We need a lining for the left side of the bay that holds a pile of cardboard sheets, so that sheets can't stray into the cables and drives beyond. Heights are from the floor, lengths from the rear face of the bay's front post. The panel goes on the inner faces of two horizontal 60 mm stainless tubes, one from 10 to 70 high, the other from 1,485 to 1,545. Neighbouring panels end at 240 and start again at 887. A photocell with an 18 mm barrel looks through the lining at the pile. Its axis is 563.5 along and 1,395 high, and its face stops 2 mm behind the plane of the tubes' inner faces. Sheets only brush the panel. The hall is dry and the panel gets wiped. We build 12 a year.

Nothing loads this panel except a passing sheet of card, so it is a flat piece of 1.2 mm stainless 304, laser cut and without folds. Stainless can be welded straight to the tubes and stands the wiping.

It is 635 mm wide in the 647 mm between its neighbours. The 6 mm left on each side takes up cutting and welding errors. It runs from 20 to 1,539 mm above the floor, which laps it 50 mm over the lower tube and 54 mm over the upper one. That is ample for short welds, and both edges stay inside the tubes' outlines. The corners have a 25 mm radius, so no sharp point faces the cards.

The photocell gets a 24 mm hole on the panel's centreline at 1,395 mm, which leaves 3 mm all round its 18 mm barrel. The face sits only 2 mm behind the sheet, and a hole just as wide as the barrel leaves nothing for welding errors: if panel or sensor sits 2 mm off, the sheet covers 2 mm of the face and can cut into the beam. The laser cuts hole and outline in one go.

The part in CadQuery (millimetres):

```python
"""Wide inner panel.

The origin is at floor level on the panel's centreline, 563.5 behind the rear face of the front post.
x = 0 is the plane of the tubes' inner faces, y runs along the panel and z up.
"""

import cadquery as cq

FRAME_TUBE = (60, 60, 2)
FOOT = 10
WALL = 1.2
SIGHT_HOLE = 24  # 3 of room all round the photocell's barrel of 18
SENSOR_TABS = {"Sensor tab": 38, "Middle sensor tab": 60, "Long sensor tab": 90}
POST = FRAME_TUBE[0]
LEFT_SILL = 1545
INNER_PANELS = (240, 635, 240)

bottom, top = FOOT + 10, LEFT_SILL - 6

result = (
    cq.Workplane("YZ")
    .center(0, (bottom + top) / 2)
    .rect(INNER_PANELS[1], top - bottom)
    .extrude(WALL)
    .edges("|X")
    .fillet(25)
    .cut(
        cq.Workplane("YZ")
        .center(0, LEFT_SILL - POST - SENSOR_TABS["Long sensor tab"])
        .circle(SIGHT_HOLE / 2)
        .extrude(WALL)
    )
)
```
